- Takes the drive from a belt pulley on a robot wrist's bend axis and turns it through 90°, 1 to 1, to the tool flange's reducer. Distances are from the crossing of the axes.
- Mating gear: module 2, 15 teeth, 20° pressure angle, teeth 0.08 mm thinner than half the pitch.
- Bearings: two of 12 mm bore, spanning 22 to 52, with a 0.5 mm shim ahead of the first and an M10 × 0.75 locknut, 5.2 mm thick, behind the second.
- The gear is fitted through a 35 mm bore.
- Pulley: 8 mm bore, hub from 62 to 81, key 2 × 2 × 16 centred at 71.
- Peak torque 0.5 N·m, up to 4,300 rpm, in grease.
- Play at the flange must stay small over years of two-shift running. Make 400 a year.

At 0.5 N·m the teeth carry only about 40 N, so wear decides here, not strength. Gear and shaft are one piece of 16MnCr5: turned, the teeth milled, then case hardened and ground. The pair is lapped together afterwards and stays a pair.

The teeth are about 5 mm long and 32.5 mm across their tips, which passes the 35 mm bore. All their lines run to the crossing point. The teeth of both gears are 0.08 mm thin, so backlash is 0.16 mm as drawn. The shim sets the mesh, and a thicker one closes it.

From there the shaft steps down, so everything slides on from one end. A shoulder at 21.5 meets the shim, 12 mm carries the bearings, M10 × 0.75 takes the locknut, and an 8 mm stub ends at 81. The keyseat is 1.2 mm deep. A key, and not a set screw alone, keeps the pulley from creeping when the drive reverses. A centre hole in the end supports the shaft for grinding. Where the 12 mm seat meets the shoulder at 21.5, a groove is turned before hardening, 0.2 mm deep into both. It takes up 1 mm of the seat and 0.5 mm of the shoulder's face, so the wheel can grind both and leave no radius between them. In a sharp corner a radius of 0.2 mm would hold the shim, whose bore is 12.05 mm, 0.1 mm off the shoulder. The shim can sit 0.2 mm off centre over the groove, which does no harm, as only its thickness counts.

CAD program (CadQuery, mm):

```python
"""Mitre pinion."""

import math
import cadquery as cq

LEAD = 0.5  # lead-in chamfer
PULLEY_HUB = 10
PULLEY_TEETH = (18, 29)
STUB_R = 4
STUB_KEY, STUB_KEY_L, STUB_KEYSEAT, STUB_KEY_AT = 2, 16, 1.2, PULLEY_HUB + 9  # key DIN 6885 A 2 x 2 x 16
WEB_OUT = 52
CARTRIDGE_START = 22
MITRE_BEARING = (12, 24, 6)
MITRE_MODULE, MITRE_TEETH, MITRE_TIP, MITRE_ROOT, MITRE_TOE, MITRE_BACKLASH = 2, 15, 1.8, 2.5, 11.5, 0.08
PINION_SPAN = 30
SHIM_T = 0.5


def cos(degrees):
    return math.cos(math.radians(degrees))


def sin(degrees):
    return math.sin(math.radians(degrees))


def tan(degrees):
    return math.tan(math.radians(degrees))


MITRE_R = MITRE_MODULE * MITRE_TEETH / 2
MITRE_CONE = MITRE_R / sin(45)
MITRE_ROOT_ANGLE, MITRE_TIP_ANGLE = (45 + math.degrees(math.atan(h / MITRE_CONE)) for h in (-MITRE_ROOT, MITRE_TIP))


def mitre_flank(cone):
    """A point of a gap's flank, a spherical involute, on the plane square to the pitch line at unit distance: (across, outward)."""
    base = math.asin(sin(45) * cos(20))

    def roll(angle):
        angle = max(math.radians(angle), base)
        return math.acos(min(math.cos(angle) / math.cos(base), 1)) / math.sin(base) - math.acos(min(math.tan(base) / math.tan(angle), 1))

    half = math.pi / (2 * MITRE_TEETH) + MITRE_BACKLASH / (2 * MITRE_R) + roll(cone) - roll(45)
    x, y, z = sin(cone) * math.cos(half), sin(cone) * math.sin(half), cos(cone)
    return y / ((x + z) * sin(45)), (x - z) / (x + z)


def mitre_gap():
    """One tooth gap on the +x side; all its lines run to the apex."""
    sections = []
    for away in (0.6 * MITRE_CONE, 1.1 * MITRE_CONE):
        low = mitre_flank(MITRE_ROOT_ANGLE)[1] * away
        flank = [mitre_flank(a) for a in (42, 46.5, MITRE_TIP_ANGLE + 1)]
        right = [(u * away, v * away) for u, v in flank]
        left = [(-x, y) for x, y in right]
        plane = cq.Plane(
            origin=(away * sin(45), 0, away * cos(45)), xDir=(0, -1, 0), normal=(sin(45), 0, cos(45))
        )
        section = (
            cq.Workplane(plane)
            .moveTo(*right[0])
            .threePointArc(right[1], right[2])
            .lineTo(*left[2])
            .threePointArc(left[1], left[0])
            .threePointArc((0, low), right[0])
            .close()
        )
        sections.append(section.val())
    return cq.Workplane(obj=cq.Solid.makeLoft(sections, True))


def mitre_blank(span, end):
    """The blank of a mitre gear on its shaft, from the toe; z runs from the apex."""
    tip, back, seat = MITRE_TIP * sin(45), 3.2 * sin(45), MITRE_BEARING[0] / 2
    nut, shoulder = CARTRIDGE_START + span, CARTRIDGE_START - SHIM_T
    return (
        cq.Workplane("XZ")
        .moveTo(0, MITRE_TOE)
        .lineTo(MITRE_TOE * tan(MITRE_TIP_ANGLE), MITRE_TOE)
        .lineTo(MITRE_R + tip, MITRE_R - tip)
        .lineTo(MITRE_R - back, MITRE_R + back)
        .lineTo(MITRE_R - back, CARTRIDGE_START - 2)
        .lineTo(seat + 1.7, CARTRIDGE_START - 2)
        .lineTo(seat + 1.7, shoulder)
        # a groove into shoulder and seat, so that the grinding wheel leaves no radius under the shim
        .lineTo(seat + 0.5, shoulder)
        .lineTo(seat + 0.3, shoulder - 0.2)
        .lineTo(seat, shoulder - 0.2)
        .tangentArcPoint((seat - 0.2, shoulder), relative=False)
        .lineTo(seat - 0.2, shoulder + 0.8)
        .lineTo(seat, shoulder + 1)
        .lineTo(seat, nut - 1.8)
        .lineTo(seat - 0.3, nut - 1.5)
        .lineTo(4.4, nut - 1.5)
        .lineTo(4.4, nut)
        .lineTo(5, nut)
        .lineTo(5, nut + 5.4)
        .lineTo(4.4, nut + 6)
        .lineTo(STUB_R - 0.01, nut + 6)
        .lineTo(STUB_R - 0.01, end - LEAD)
        .lineTo(STUB_R - LEAD, end)
        .lineTo(CENTRE_HOLE * tan(30), end)
        .lineTo(0, end - CENTRE_HOLE)
        .close()
        .revolve(360, (0, 0), (0, 1))
    )


PINION_END = WEB_OUT + PULLEY_TEETH[1]
CENTRE_HOLE = 2


def mitre_shaft(span, end):
    shaft = mitre_blank(span, end)
    gap = mitre_gap()
    for k in range(MITRE_TEETH):
        shaft = shaft.cut(gap.rotate((0, 0, 0), (0, 0, 1), 360 * k / MITRE_TEETH))
    return shaft


# on the shaft's +X side; x runs along the shaft
keyseat = (
    cq.Workplane(cq.Plane(origin=(STUB_R, 0, WEB_OUT + STUB_KEY_AT), xDir=(0, 0, 1), normal=(1, 0, 0)))
    .slot2D(STUB_KEY_L, STUB_KEY)
    .extrude(-STUB_KEYSEAT)
)

pinion = mitre_shaft(PINION_SPAN, PINION_END).cut(keyseat)

result = pinion
```
